Design a cover that closes a servo bay in a drone's left wing from below and carries the servo. One serves the flap and one the aileron: 120 a year.

Everything is measured from the servo's output axis, x forward, y outboard. The wing's recess is 47.2 × 53.4 mm, centred at x = -7, y = -15. Its ledge lies 5.4 mm below the axis and the wing's surface about 6.8 mm below. The opening inside the ledge is 42.4 × 40 mm, on the same centre. The ledge has four 1.7 mm pilot holes at x = -22 and 8, y = -38.3 and 8.3. The servo's case is 30 × 30 × 10 mm; its two ears, 1.6 mm thick at axis height, have holes at x = -24.7 and 10.7, y = -18.5.

The arm, 1.5 mm thick and 4.8 wide, hangs 20 mm down at y = 0. It swings from 43° aft to 34° forward, and can push with 35 N.

Between ledge and wing surface there is 1.4 mm, so that is the plate's thickness, and it lies flush. The plate measures 46.8 × 53 mm, 0.2 mm clear all round, with four 2.4 mm holes over the pilot holes.

The servo's ears sit well above the plate. Two 5 mm posts rise 4.6 mm to meet them and take a tapping screw each; the case then clears the plate by 0.4 mm. The arm's push goes through these posts, so a rib 1.6 mm wide and 2.6 mm high runs the case's full length at each post and stiffens the thin plate.

A slot of 28 × 2.8 mm lets the arm through over its whole swing, with 0.65 mm on either side.

Posts, ribs and plate in one piece suit powder printing in PA12, flat on the outer face. Servo and cover come out of the wing together.

CAD program (CadQuery, mm):

```python
"""Left servo cover."""

import cadquery as cq

PILOT_22 = 1.7
WING_SERVO = dict(long=30, high=30, thick=10, ahead=8, slot_x=-3, slot=28)
CASE_GAP, EAR, EAR_T, COVER_T = 3.5, 2.7, 1.6, 1.4
SIDES = (1, -1)  # front, rear


def bay(servo):
    """A servo's opening, from its output axis: the middle and half its length, its ends, the cover's inner face, and the screws."""
    half_long = servo["long"] / 2
    x, y0, y1 = servo["ahead"] - half_long, -CASE_GAP - servo["high"] - 1.5, 5
    screws = [(x + way * half_long, y) for way in SIDES for y in (y0 - 3.3, y1 + 3.3)]
    ears = [(x + way * (half_long + EAR), -CASE_GAP - servo["high"] / 2) for way in SIDES]
    return x, half_long + 6.2, y0, y1, -servo["thick"] / 2 - 0.4, screws, ears


servo = WING_SERVO

x, half, y0, y1, z, screws, ears = bay(servo)
cover = (
    cq.Workplane("XY", origin=(0, 0, z))
    .moveTo(x, (y0 + y1) / 2)
    .rect(2 * half + 4.4, y1 - y0 + 13)
    .extrude(-COVER_T)
    .edges("|Z")
    .fillet(2)
    .pushPoints([(servo["slot_x"], 0)])
    .slot2D(servo["slot"], 2.8)
    .cutThruAll()
    .pushPoints(screws)
    .circle(1.2)
    .cutThruAll()
    .pushPoints(ears)
    .circle(2.5)
    .extrude(-z - EAR_T / 2)
    .pushPoints(ears)
    .rect(1.6, servo["high"])
    .extrude(2.6)
    .pushPoints(ears)
    .circle(PILOT_22 / 2)
    .cutThruAll()
)

result = cover
```
